The rear wall of a substation house has no door: between its corner posts lies a gap 1870 mm wide and 2224 mm high, from floor to header, which has to be closed by a flat, insulated wall. Each post offers a flange 40 mm deep, measured from the wall's outer face, and behind the outer skin come a 38 mm foam board and a thin inner lining that are glued in later. Storms of 35 m/s press on the wall with ½ × 1.25 × 35² = 770 Pa, and it stands in rain and dust for its whole life; this part covers half the gap, so 400 are needed a year.

Half the gap makes a tray of 935 x 2224 mm. It unfolds to about 1.0 m by 2.3 m, which comes out of a common 1250 x 2500 mm sheet; a single tray for the whole gap would need a blank over 1.9 m wide.

All four edges are folded in by 40 mm. That depth is the 2 mm skin plus the 38 mm foam, so the board fills the tray and the lining lies flat on board and flanges. The flanges also give weld faces to the posts and the header. Where the two trays meet, their flanges lie back to back and form an upright rib in the middle of the wall, just where the wind would bend it most.

Flanges that stopped short of each other's bends would leave a hole 5 mm square in the outer face at each of the tray's four corners, where rain and dust would get in behind the skin. So the flanges run on until they meet, and each corner is welded shut over its full depth of 40 mm and ground flush before the tray is painted.

Steel DC01 folds cleanly and welds well; at 2 mm it keeps a flat face under paint. Laser and press brake suit 400 a year, as dies for a panel of this size would not pay back.

CAD program (CadQuery, mm):

```python
"""Rear panel."""

import cadquery as cq

WIDTH = 2200
CHANNEL_H = 126
FLOOR_T = 4
FLOOR = CHANNEL_H + FLOOR_T
SKIN = 2
WALL = 40
BEND = 3
HEAD = 2354
POST_END = 165
REAR_PANEL_W = WIDTH / 2 - POST_END
PANEL_H = HEAD - FLOOR


def tray(w, h, t, depth, r=BEND):
    """A folded tray with closed corners, its outer face on y = 0 and its four sides rising to y = depth; bends have the inside radius r."""
    inside = (
        cq.Workplane("XY")
        .box(w - 2 * t, depth - t, h - 2 * t, centered=(True, False, True))
        .translate((0, t, 0))
        .edges("<Y")
        .fillet(r)
    )
    return (
        cq.Workplane("XY")
        .box(w, depth, h, centered=(True, False, True))
        .edges("<Y")
        .fillet(r + t)
        .cut(inside)
    )


# The flanges meet at the corners, which are welded shut and ground flush
result = tray(REAR_PANEL_W, PANEL_H, SKIN, WALL)
```
